- Carries a coil spring's force to the back of a floating ferrule in a fibre plug.
- Datum: the ferrule's rear face (7 x 3 mm), lengths rearward, widths from the axis.
- A soft plug 3.6 x 1.5 stands out 1 mm from that face. A ribbon 3.1 wide and 0.3 thick runs on from it through the spring.
- The part is fitted after the ribbon is glued at the front, so it cannot be threaded on.
- Spring: 4.6 outside, 0.53 wire; its front end sits at 3.3 mm and presses with 8.8 to 10.8 N. The force must stay central.
- Ferrule and part move back 1.5 mm. Two fixed stops, 2.7 high, then meet the part at 4.0 mm; they lie from 2.75 to 3.4 either side of the axis.
- The bore round it is 7.2 x 3.2 mm; behind 2.3 mm a round guide of 4.75 adds height for the spring.
- Yearly need: 500,000.

A ribbon already fixed at one end means the part must go on sideways. It is a block with a slot 1 mm high, open on one side, and the closed side keeps 1.25 mm of wall. PBT-GF30 is stiff enough for about 11 N, and a side core in the mould forms the slot.

The block is 6.3 x 3 mm and 2.5 mm thick. Its rear face therefore meets the stops after exactly 1.5 mm, with up to 0.4 mm of overlap on each.

A round seat, 4.4 mm across and 0.8 mm high, brings the spring's end to 3.3 mm. Here the slot runs right across. The two lands left are equal, so the spring bears on the centre line although the block itself is open on one side.

At the front the slot is 1.6 mm high for the first 1.2 mm, which clears the soft plug.

CAD program (FreeCAD, mm):

```python
"""Spacer."""

import FreeCAD as App
import Part
from FreeCAD import Vector

SHOULDER_H = 3
ENTRY_W = 3.45
ENTRY_H = 1.3
FERRULE_BOOT_W, FERRULE_BOOT_H = ENTRY_W + 0.15, ENTRY_H + 0.2  # the soft plug, a little larger than the opening in the ferrule's rear face that it is squeezed into
SPACER_L, SPACER_W, SPACER_SEAT_T, SPACER_RELIEF, SPACER_SLOT = 2.5, 6.3, 0.8, 1.2, 1
MAIN_SPRING = {"outer": 4.6}


def spacer_slot(reach=SPACER_W):
    """Open to one side, to slip over soft plug and ribbon. It runs right across the seat, so that the spring bears on the centre line."""
    y = FERRULE_BOOT_W / 2 + 0.1 - reach
    relief_h = FERRULE_BOOT_H + 0.1
    relief = Part.makeBox(SPACER_RELIEF, reach, relief_h, Vector(0, y, -relief_h / 2))
    slot = Part.makeBox(SPACER_L, reach, SPACER_SLOT, Vector(0, y, -SPACER_SLOT / 2))
    across_seat = Part.makeBox(
        SPACER_SEAT_T, reach, SPACER_SLOT, Vector(SPACER_L, SPACER_W / 2 - reach, -SPACER_SLOT / 2)
    )
    return relief.multiFuse([slot, across_seat])


# seat for the whole end coil
seat = Part.makeCylinder(
    MAIN_SPRING["outer"] / 2 - 0.1, SPACER_SEAT_T, Vector(SPACER_L, 0, 0), Vector(1, 0, 0)
)

spacer = (
    Part.makeBox(SPACER_L, SPACER_W, SHOULDER_H, Vector(0, -SPACER_W / 2, -SHOULDER_H / 2))
    .fuse(seat)
    .cut(spacer_slot())
    .removeSplitter()
)

result = spacer
Part.show(result)
```
